We need the lid of a hobby servo, which also mounts it. Heights are from the servo's base, with the output axis at x = y = 0.

- Body: 20 × 39.4 mm, centred on y −10, top at z 22.8. Its guide lips measure 17.7 mm across, up to z 25.6.
- Screws: 2 mm, from below, at x ±7.9, y −27.6 and 7.6, tips at z 29.7.
- Tray: top face z 26.5; 4.7 mm holes on 48 × 10 mm, open 3.5 mm at the ends.
- Pins, 1.2 mm: y −11, tip z 34.7; y −20, tip z 35.1. Their gears end at z 32.45 and 33.65.
- Output: gear 16.9 mm, z 26.1 to 30.6; bush 9 × 2 mm from z 34.2, 80 N; horn from z 37.6.
- Gears: y −11, 14.5 mm, z 31.05 to 33.65, its top dished round the pin, 8.4 mm wide at the mouth and down to z 32.45; y −20, 15.5 mm, up to z 26.05.
- Stop the output's 3.6 mm lug (+y at neutral, each side narrowing outward by 5°, 7 mm radius, up to z 33) at ±95°, 68 N.
- Label: 11.8 × 8 mm.

300,000 a year, −20 to 60 °C.

Horn load enters mainly at the bush and leaves at the tray, so bush seat and mounting tabs are one moulding in glass-filled nylon. The tabs are 2.5 mm thick, each braced by a sloping rib. Their holes lie along the tool's opening direction, so it needs no slides there.

The outside steps inward toward the top, and the inside follows it to keep the wall near 1.1 mm. The bush presses 0.08 mm tight into its seat from below, against a shoulder that takes upward thrust.

The pin sockets are 1.21 mm, a push fit. They open in funnels, the wider one for the pin at y −11, because both pins must be found blind.

Two blocks reach down beside the output to z 31.05 and overlap the lug by about 2 mm. Their faces lie at y −1.8, so a lug 3.6 mm wide at the axis, narrowing by 5° on each side, meets them at ±95°. They are cored to avoid thick nylon. The label lies in a recess 0.25 mm deep.

The model, in FreeCAD:

```python
"""Top case."""

import math

import FreeCAD as App
import Part
from FreeCAD import Vector

UP = Vector(0, 0, 1)
DRAFT = 0.5  # degrees, on all long walls
LEAD_IN, INSIDE_R = 0.3, 0.4
CASE_W, CASE_L, CASE_H, CASE_R = 20, 39.4, 36, 1.2
CASE_Y = -10  # middle of the case
WALL = 1.1
DECK_Z = 22.8  # gear deck and upper seam
SEAM_EDGE = 0.15
SCREW_PITCH = (15.8, 35.2)  # case screws
CASE_SCREW = (2, 28)
SCREW_SEAT, SCREW_CLEAR, SCREW_PILOT, POST_R = 1.7, 2.2, 1.6, 1.95
TAB_Z, TAB_T, TAB_L, TAB_R = 26.5, 2.5, 54, 2.5
MOUNT_PITCH, MOUNT_D, MOUNT_MOUTH = (10, 48), 4.7, 3.5  # standard servo mounting pattern
MOUNT_SEAT_D, MOUNT_SEAT_H = 6.8, 0.15
RIB_W, RIB_L = 1.2, 3.4
LEDGE_Z, SHOULDER_Z, SHOULDER_IN = 31, 33, 0.75
CROWN_FOOT, CROWN_TOP = (17.7, 24.5), (16.7, 23)  # width, and length from the output axis
BOSS_FOOT_D, BOSS_TOP_D = 19.8, 19.2
CONE_D, CONE_TOP_D, CONE_Z, CONE_STEP = 15.8, 9.6, 37, 0.2
CONE_RISE = CONE_Z - CASE_H - 2 * CONE_STEP
COLLAR_D, COLLAR_Z = 7.4, 37.6
MARK_W, MARK_DEPTH, MARK_FROM, MARK_TO = 0.6, 0.2, 5.3, 7.4
EDGE_R = 0.25
LABEL_Y = -15.2
RECESS_W, RECESS_L, RECESS_H = 12.3, 8.7, 0.25
GROOVE_W, GROOVE_H, GROOVE_PITCH = 1.2, 0.2, 11.3
CROWN_ROOM_FOOT, CROWN_ROOM_TOP, CEILING_Z = (15.9, 24.1), (15, 22.5), 34.8
OUTPUT_ROOM_D = 17.5  # round the output gear
CENTRE_Y, MOTOR_Y = -11, -20
PIN_D = 1.2
PIN_SLIP = 0.01
CENTRE_PIN_Z, CENTRE_PIN_L = 21.7, 13
SHORT_PIN_Z, SHORT_PIN_L = 26.1, 9
PIN_BOSS_D, PIN_END_ROOM = 3.4, 0.15
END_PLAY = 0.2  # of each stack of gears
GEAR_GAP = 0.45  # between gears that pass over each other
GEAR1_FACE, GEAR2_FACE, GEAR3_FACE, OUTPUT_FACE = 1, 1.5, 2.6, 4.1  # in mesh
GEAR1_Z, GEAR1_RECESS = DECK_Z + 0.3, (PIN_BOSS_D + 0.6, 0.4)  # the centre pin's boss reaches up into gear 1
GEAR2_Z = GEAR1_Z + GEAR1_FACE + GEAR_GAP
GEAR3_Z = GEAR2_Z + GEAR2_FACE + GEAR_GAP
GEAR3_PINION = OUTPUT_FACE + GEAR_GAP
GEAR2_H = GEAR3_Z + GEAR3_PINION + GEAR3_FACE - GEAR2_Z
BELL_SEAT = 4.2
GEAR3_WEB = 1.4
OUTPUT_TOP = GEAR3_Z + OUTPUT_FACE
BUSH_Z, BUSH_BORE, BUSH_D, BUSH_H, BUSH_PRESS = 34.2, 6, 9, 2, 0.08  # pressed into the top case
BUSH_SEAT_Z, BUSH_BOSS_D = BUSH_Z + BUSH_H, BUSH_D + 2
LUG_W = 3.6
STOP_FROM, STOP_L, STOP_CORE = 5, 3.5, (1.5, 1.2)
SCREW_SPOTS = [(sx * SCREW_PITCH[0] / 2, CASE_Y + sy * SCREW_PITCH[1] / 2) for sx in (-1, 1) for sy in (-1, 1)]
MOUNT_SPOTS = [(sx * MOUNT_PITCH[0] / 2, CASE_Y + sy * MOUNT_PITCH[1] / 2) for sx in (-1, 1) for sy in (-1, 1)]
PINS = [  # y, its two ends, and the faces between which its gears run
    (CENTRE_Y, CENTRE_PIN_Z, CENTRE_PIN_Z + CENTRE_PIN_L, GEAR1_Z + GEAR1_RECESS[1], GEAR3_Z + GEAR3_PINION + GEAR3_WEB + END_PLAY),
    (MOTOR_Y, SHORT_PIN_Z, SHORT_PIN_Z + SHORT_PIN_L, GEAR2_Z + BELL_SEAT, GEAR2_Z + GEAR2_H + END_PLAY)]


def plan(z, corners):
    """A closed wire at height z round square corners (x, y, radius)."""
    points = [Vector(x, y, z) for x, y, _ in corners]
    edges = []
    for i, p in enumerate(points):
        r, last_r = corners[i][2], corners[i - 1][2]
        back = (points[i - 1] - p).normalize()
        on = (points[(i + 1) % len(points)] - p).normalize()
        edges.append(Part.LineSegment(points[i - 1] - back * last_r, p + back * r).toShape())
        if r:
            middle = p + (back + on) * (r * (1 - math.sqrt(0.5)))
            edges.append(Part.Arc(p + back * r, middle, p + on * r).toShape())
    return Part.Wire(edges)


def pad(z, width, length, x=0.0, y=0.0, radius=0.0):
    """A rectangle at height z."""
    w, l = width / 2, length / 2
    return plan(z, [(x - w, y - l, radius), (x + w, y - l, radius), (x + w, y + l, radius), (x - w, y + l, radius)])


def drafted(height, taper, z, width, length, x=0.0, y=0.0, radius=0.0):
    """A block that rises (or drops) from a rectangle at height z and narrows by taper."""
    inset = abs(height) * math.tan(math.radians(taper))
    end = pad(z + height, width - 2 * inset, length - 2 * inset, x, y, radius - inset if radius else 0)
    return Part.makeLoft([pad(z, width, length, x, y, radius), end], True, True)


def outline(height, taper, z, inset=0.0):
    """A block on the plan of the case at height z, drawn in by inset."""
    return drafted(height, taper, z, CASE_W - 2 * inset, CASE_L - 2 * inset, 0, CASE_Y, max(CASE_R - inset, 0.5))


def disc(height, taper, z, d, x=0.0, y=0.0):
    """A round block that rises (or drops) from a circle at height z and narrows by taper."""
    inset = abs(height) * math.tan(math.radians(taper))
    return Part.makeCone(d / 2, d / 2 - inset, abs(height), Vector(x, y, z), UP if height > 0 else -UP)


def turned(*points):
    """Half a section (radius, z), to be revolved about z."""
    corners = [Vector(r, 0, z) for r, z in points]
    return Part.Face(Part.makePolygon(corners + corners[:1]))


def corner_post(height, taper, z, x, y, radius):
    """A screw post that fills its corner of the case."""
    out = 3
    return drafted(height, taper, z, 2 * radius + out, 2 * radius + out,
                   x + out / 2 * (1 if x > 0 else -1), y + out / 2 * (1 if y > CASE_Y else -1), radius)


def crown(z, width, length):
    """The raised deck's plan, from the output axis to its sloping end."""
    w = width / 2
    return plan(z, [(-w, -length, 0.5), (w, -length, 0.5), (w, 0, 0), (-w, 0, 0)])


def rim(shape, z):
    """The edges that lie flat at height z."""
    return [e for e in shape.Edges if abs(e.BoundBox.ZMin - z) < 0.01 and abs(e.BoundBox.ZMax - z) < 0.01]


def gear_room():
    """The inside of the top case."""
    low_z, high_z = LEDGE_Z - WALL, SHOULDER_Z - WALL
    room = outline(low_z - DECK_Z, DRAFT, DECK_Z, WALL)
    room = room.makeFillet(INSIDE_R, rim(room, low_z))
    step = outline(high_z - low_z, 2, low_z, WALL + SHOULDER_IN)
    step = step.makeFillet(INSIDE_R / 2, rim(step, high_z))
    upper = Part.makeLoft([crown(high_z - 0.5, *CROWN_ROOM_FOOT), crown(CEILING_Z, *CROWN_ROOM_TOP)], True, True)
    upper = upper.fuse(disc(CEILING_Z - DECK_Z, DRAFT, DECK_Z, OUTPUT_ROOM_D)).removeSplitter()
    upper = upper.makeFillet(INSIDE_R, rim(upper, CEILING_Z))
    room = room.fuse(step).removeSplitter()
    room = room.fuse(upper).removeSplitter()
    # The ceiling follows the cone, which keeps the wall even
    inner, outer = BUSH_BOSS_D / 2 + 0.1, CONE_D / 2 - 0.4
    ring = turned((inner, CEILING_Z), (outer, CEILING_Z), (outer - 0.2, CEILING_Z + CONE_RISE / 2), (inner + 0.2, CEILING_Z + CONE_RISE))
    room = room.fuse(ring.revolve(Vector(), UP, 360)).removeSplitter()
    # Screw posts
    for x, y in SCREW_SPOTS:
        room = room.cut(corner_post(DECK_Z - high_z, DRAFT, high_z, x, y, POST_R))
    # Bosses for the two pins and for the bush
    for y, _, _, _, face in PINS:
        room = room.cut(disc(face - CEILING_Z, 1, CEILING_Z, PIN_BOSS_D, y=y))
    room = room.cut(disc(BUSH_Z + 0.1 - CEILING_Z, 2, CEILING_Z, BUSH_BOSS_D))
    # Two cored blocks stop the output gear's lug
    stop_z, stop_w, stop_y = OUTPUT_TOP + GEAR_GAP, CASE_W / 2 - STOP_FROM, -(LUG_W + STOP_L) / 2
    for side in (-1, 1):
        room = room.cut(drafted(CASE_H - stop_z, -DRAFT, stop_z, stop_w, STOP_L, side * (STOP_FROM + stop_w / 2), stop_y))
        core = drafted(stop_z - CEILING_Z, -1, CEILING_Z, *STOP_CORE, side * (STOP_FROM + WALL + STOP_CORE[0] / 2), stop_y, INSIDE_R)
        room = room.fuse(core).removeSplitter()
    return room


tab_top = TAB_Z + TAB_T
# Ledge, shoulder, raised deck and round boss
case = outline(LEDGE_Z - TAB_Z, DRAFT, TAB_Z)
case = case.makeFillet(EDGE_R, rim(case, LEDGE_Z))
shoulder = outline(SHOULDER_Z - LEDGE_Z, 4, LEDGE_Z, SHOULDER_IN)
shoulder = shoulder.makeFillet(EDGE_R / 2, rim(shoulder, SHOULDER_Z))
deck = Part.makeLoft([crown(SHOULDER_Z, *CROWN_FOOT), crown(CASE_H, *CROWN_TOP)], True, True)
boss = Part.makeCone(BOSS_FOOT_D / 2, BOSS_TOP_D / 2, CASE_H - LEDGE_Z + 1, Vector(0, 0, LEDGE_Z - 1))
deck = deck.fuse(boss).removeSplitter()
deck = deck.makeFillet(EDGE_R, rim(deck, CASE_H))
deck = deck.common(outline(COLLAR_Z - TAB_Z, DRAFT, TAB_Z))
case = case.fuse(shoulder).removeSplitter()
case = case.fuse(deck).removeSplitter()
# Shallow cone, flat ring and collar
cone = turned((0, CASE_H), (CONE_D / 2, CASE_H), (CONE_D / 2 - 0.05, CASE_H + CONE_STEP), (CONE_TOP_D / 2 + 0.05, CONE_Z - CONE_STEP),
              (CONE_TOP_D / 2, CONE_Z), (COLLAR_D / 2, CONE_Z), (COLLAR_D / 2 - 0.1, COLLAR_Z), (0, COLLAR_Z))
case = case.fuse(cone.revolve(Vector(), UP, 360)).removeSplitter()
# Skirt
skirt = outline(DECK_Z - TAB_Z, DRAFT, TAB_Z)
skirt = skirt.makeChamfer(SEAM_EDGE, rim(skirt, DECK_Z))
case = case.fuse(skirt).removeSplitter()
# Mounting tabs with their ribs, open holes and seats
case = case.fuse(drafted(TAB_T, DRAFT, TAB_Z, CASE_W, TAB_L, y=CASE_Y, radius=TAB_R)).removeSplitter()
for way in (-1, 1):
    root = CASE_Y + way * (CASE_L / 2 - 0.3)
    rib = Part.makeLoft([pad(tab_top, RIB_W, RIB_L + 0.3, y=root + way * (RIB_L + 0.3) / 2),
                         pad(LEDGE_Z - 0.2, RIB_W - 0.2, 0.3, y=root + way * 0.15)], True, True)
    case = case.fuse(rib).removeSplitter()
for x, y in MOUNT_SPOTS:
    hole = Part.makeCylinder(MOUNT_D / 2, TAB_T, Vector(x, y, TAB_Z))
    slot = Part.makeBox(MOUNT_MOUTH, MOUNT_D, TAB_T, Vector(x - MOUNT_MOUTH / 2, y if y > CASE_Y else y - MOUNT_D, TAB_Z))
    case = case.cut(hole.fuse(slot).removeSplitter())
    case = case.cut(Part.makeCone(MOUNT_SEAT_D / 2 - MOUNT_SEAT_H, MOUNT_SEAT_D / 2, MOUNT_SEAT_H, Vector(x, y, tab_top - MOUNT_SEAT_H)))
# Label recess between two grooves
case = case.cut(Part.Face(pad(CASE_H, RECESS_W, RECESS_L, y=LABEL_Y, radius=0.4)).extrude(Vector(0, 0, -RECESS_H)))
for way in (-1, 1):
    groove = pad(CASE_H, RECESS_W, GROOVE_W, y=LABEL_Y + way * GROOVE_PITCH / 2, radius=0.2)
    case = case.cut(Part.Face(groove).extrude(Vector(0, 0, -GROOVE_H)))
# Index marks at neutral and at each quarter turn
on_cone = lambda r: CONE_Z - CONE_STEP - CONE_RISE * (2 * r - CONE_TOP_D) / (CONE_D - CONE_TOP_D) - MARK_DEPTH
mark = turned((MARK_FROM, on_cone(MARK_FROM)), (MARK_TO, on_cone(MARK_TO)), (MARK_TO, CONE_Z), (MARK_FROM, CONE_Z))
mark = mark.translated(Vector(0, -MARK_W / 2, 0)).extrude(Vector(0, MARK_W, 0))
for turn in range(0, 360, 90):
    case = case.cut(mark.rotated(Vector(), UP, turn))
# Inside
case = case.cut(gear_room())
bore, seat, mouth = BUSH_BORE / 2 + 0.15, (BUSH_D - BUSH_PRESS) / 2, BUSH_Z + 0.1
bush = turned((0, mouth), (seat + LEAD_IN / 2, mouth), (seat, mouth + LEAD_IN), (seat, BUSH_SEAT_Z),
              (bore, BUSH_SEAT_Z), (bore, COLLAR_Z), (0, COLLAR_Z))
case = case.cut(bush.revolve(Vector(), UP, 360))
for (y, _, tip, _, face), funnel in zip(PINS, (0.5, 0.2)):
    r, floor = (PIN_D + PIN_SLIP) / 2, tip + PIN_END_ROOM
    case = case.cut(Part.makeCylinder(r, floor - face, Vector(0, y, face)))
    case = case.cut(Part.makeCone(r + funnel, r - funnel, 2 * funnel, Vector(0, y, face)))
for x, y in SCREW_SPOTS:
    pilot_top = SCREW_SEAT + CASE_SCREW[1] + 0.6
    case = case.cut(disc(pilot_top - DECK_Z, DRAFT, DECK_Z, SCREW_PILOT, x, y))
    case = case.cut(disc(SHOULDER_Z - WALL - pilot_top, 3, pilot_top, 1, x, y))
    case = case.cut(Part.makeCone(SCREW_CLEAR / 2, SCREW_PILOT / 2 - 0.1, 0.5, Vector(x, y, DECK_Z)))

result = case.removeSplitter()
Part.show(result)
```
